Current for a magnetic chuck has to reach a turning table. Three contact rings stand still on a post at the table's centre, for plus, minus and earth, while three brushes travel round them. Design the ring; all three are alike, and we need nine a year.

The rings sit on an insulating sleeve 59.9 mm in diameter. The brushes are 30 mm apart in height, and 10 mm of insulation separates neighbouring rings. Each brush is a sprung metal-graphite rod of 16 mm diameter, pressing radially on the ring. During assembly the table's hub, with a bore of 90 mm, is lowered over the rings.

The plus and minus rings carry 26 A at 230 V DC. Each ring has a 6 mm² flexible lead, which comes out through the sleeve from inside. The lead must not get in the brush's way. The table turns at 2 to 8 rpm, two shifts a day, in a room that coolant can't reach.

A brush pitch of 30 mm less 10 mm of insulation leaves a ring 20 mm wide. The 16 mm brush then runs with 2 mm to spare on each side, clear of the 0.5 mm chamfers on the outer edges.

I turn the rings from cast bronze tube, CuSn12. It conducts well enough here, wears slowly under metal-graphite and wastes little metal in the bore. Rubbing is gentle anyway: 8 rpm on this diameter is π × 0.076 × 8 = 1.9 m a minute.

The bore is 60 mm, an easy fit for gluing on the sleeve. The outside is 76 mm, so the hub passes over with 7 mm all round. That leaves a wall of 8 mm, and through it goes one radial hole of 6 mm. The lead enters from inside, is soldered over the wall's full depth, and is dressed flush with the running face, so the brush crosses it without a step.

CAD program (FreeCAD, mm):

```python
"""Slip ring."""

import FreeCAD as App
import Part
from FreeCAD import Vector

RING_POST = 50
SLIP_RING = (60, 76, 20)
LEAD_DS = 6, 10, 14  # through slip ring, sleeve and post

hole, d, height = SLIP_RING
lead = 0.5
base = Vector(0, 0, -height / 2)

slip_ring = Part.makeCylinder(d / 2, height, base)
rims = [e for e in slip_ring.Edges if isinstance(e.Curve, Part.Circle)]
slip_ring = slip_ring.makeChamfer(lead, rims)
slip_ring = slip_ring.cut(Part.makeCylinder(hole / 2, height, base))
slip_ring = slip_ring.cut(Part.makeCylinder(LEAD_DS[0] / 2, RING_POST, Vector(0, 0, 0), Vector(1, 0, 0)))

result = slip_ring
Part.show(result)
```
